The battery pack on a toy robot's back needs a cover that a child can't open and a parent can't lose screws from.

- Datum: the middle of the pack's flat rear face, which is 60.4 mm wide and 96 mm high.
- The opening for five AA cells is 55.4 mm wide and 75.2 mm high at its floor, slightly larger at its mouth. The cells come within about 0.5 mm of the rear face at their crowns, and their springs push sideways only.
- Two M3 inserts lie on the middle line, 42 mm above and below the datum, sunk by 0.5 mm. Each has a recess of 6.4 mm for a 6 x 0.5 mm push-on washer.
- M3 x 6 pan-head screws must stay with the cover when loosened.
- The cover must not shift on its screws, or offer a fingernail an edge.
- 100,000 a year, in the body's white.

A flat cover is enough, because the springs don't push on it. It is white injection-moulded ABS, 1.8 mm thick, 59.4 x 95 mm. That leaves 0.5 mm of the pack's face visible all round, so a small error never makes the door overhang.

Corners of 4 mm radius and a 1.5 mm chamfer soften the outside. A chamfer of 0.6 mm would leave 1.2 mm of the cover's 1.8 mm upright on the pack, and a fingernail can catch on that. With 1.5 mm only 0.3 mm stays upright, so a fingernail slides up the slope, which ends 1.2 mm short of the screw heads.

Two lips, 40 mm long and 1.2 mm thick, enter the opening by 1 mm along its upper and lower edges. They place the cover to about 0.25 mm up and down; the tightened screws then hold it. They sit beyond the end cells' crowns, so they don't touch them.

The screw holes are 3.4 mm. A 3 mm screw turns freely in them, while its head on one side and the 6 mm washer on the other can't pass. With the door and the 0.5 mm recess taken off, 3.7 mm of thread is left for each insert.

The model, in CadQuery:

```python
"""Battery door."""

import cadquery as cq

PLAY = 0.2  # of a running fit
DOOR_THREAD = 3
CELL_PITCH = 15
CELLS = 5
PACK_HALF, PACK_Z, DOOR_T, DOOR_SCREW = 30.2, (145, 241), 1.8, 42
BOTH = (-1, 1)
width = 2 * PACK_HALF - 1
height = PACK_Z[1] - PACK_Z[0] - 1
screw = DOOR_SCREW
lip = ([(0, side * (CELLS * CELL_PITCH / 2 - 0.6)) for side in BOTH], (40, 1.2))

plate = (
    cq.Workplane("XY")
    .rect(width, height)
    .extrude(DOOR_T)
    .edges("|Z")
    .fillet(4)
    .faces(">Z")
    .edges()
    .chamfer(1.5)  # leaves only 0.3 upright for a fingernail
)
plate = plate.union(cq.Workplane("XY").pushPoints(lip[0]).rect(*lip[1]).extrude(-1))
plate = (
    plate.faces(">Z")
    .workplane(origin=(0, 0, 0))
    .pushPoints([(0, screw), (0, -screw)])
    .hole(DOOR_THREAD + 2 * PLAY)
)

result = plate
```
